A track rod turns the left front knuckle of a light electric vehicle through an arm. Take the kingpin's axis as datum. The knuckle is a steel block whose flat front face lies 20 mm ahead of it and reaches from 20 mm inboard to 30 mm outboard. The rod's ball stud stands 98 mm ahead and 19 mm outboard, parallel to the kingpin. The ball hangs 25 mm below the arm, and the stud's 1:8 taper measures 14.5 mm at its wide end. The brake disc turns 67 mm outboard. With full effort at the steering wheel and this wheel jammed against a kerb, the rod pushes or pulls with 6.1 kN across the vehicle. The arm is exposed to spray and stones; 200 are made a year.

All the points lie in one plane, so a flat plate does the job without forging dies. I laser cut it from 14 mm S355, cut the taper seat from below and weld the arm to the knuckle.

The root is 42 mm wide, which leaves 4 mm of the block's face on each side for the weld. From there the edges run straight to a 15 mm radius round the eye, well clear of the disc.

The rod's force acts 78 mm from the root: 6.1 kN × 78 mm = 476 N·m over 14 × 42² / 6 = 4,116 mm³, or 116 MPa. The ball hangs 32 mm below the plate's middle, so it also twists the arm by about 195 N·m. That gives some 130 MPa of shear where the arm is narrowest, near the eye. S355 carries both, and the 14 mm thickness gives the taper its full length of seat.

The part in CadQuery (millimetres):

```python
"""Left steering arm."""

import math
import cadquery as cq

BLOCK_IN = 20
BLOCK_OUT = 30
BLOCK_W = 40
STEER_ARM_T = 14
TRACK_EYE = (19, -98)
EYE_R = 15
TAPER_D = 14.5
TAPER = 1 / 8


def polar(radius, degrees, about=(0, 0)):
    return (about[0] + radius * math.cos(math.radians(degrees)), about[1] + radius * math.sin(math.radians(degrees)))


def tangent_point(corner, side):
    """Where the line from a corner touches the track rod eye; side is 1 or -1, anticlockwise or clockwise."""
    toward = math.atan2(corner[1] - TRACK_EYE[1], corner[0] - TRACK_EYE[0])
    swing = math.acos(EYE_R / math.dist(corner, TRACK_EYE))
    return polar(EYE_R, math.degrees(toward + side * swing), TRACK_EYE)


def taper_seat(mouth):
    """The hole for a ball stud, narrowing upward from its wide end at the mouth."""
    return cq.Workplane(
        obj=cq.Solid.makeCone(TAPER_D / 2, (TAPER_D - TAPER * STEER_ARM_T) / 2, STEER_ARM_T, pnt=cq.Vector(*mouth, 0))
    )


ARM_ROOT = [(BLOCK_OUT - 4, -BLOCK_W / 2), (4 - BLOCK_IN, -BLOCK_W / 2)]

arm = (
    cq.Workplane("XY")
    .moveTo(*ARM_ROOT[0])
    .lineTo(*ARM_ROOT[1])
    .lineTo(*tangent_point(ARM_ROOT[1], 1))
    .threePointArc((TRACK_EYE[0], TRACK_EYE[1] - EYE_R), tangent_point(ARM_ROOT[0], -1))
    .close()
    .extrude(STEER_ARM_T)
    .cut(taper_seat(TRACK_EYE))
)

result = arm
```
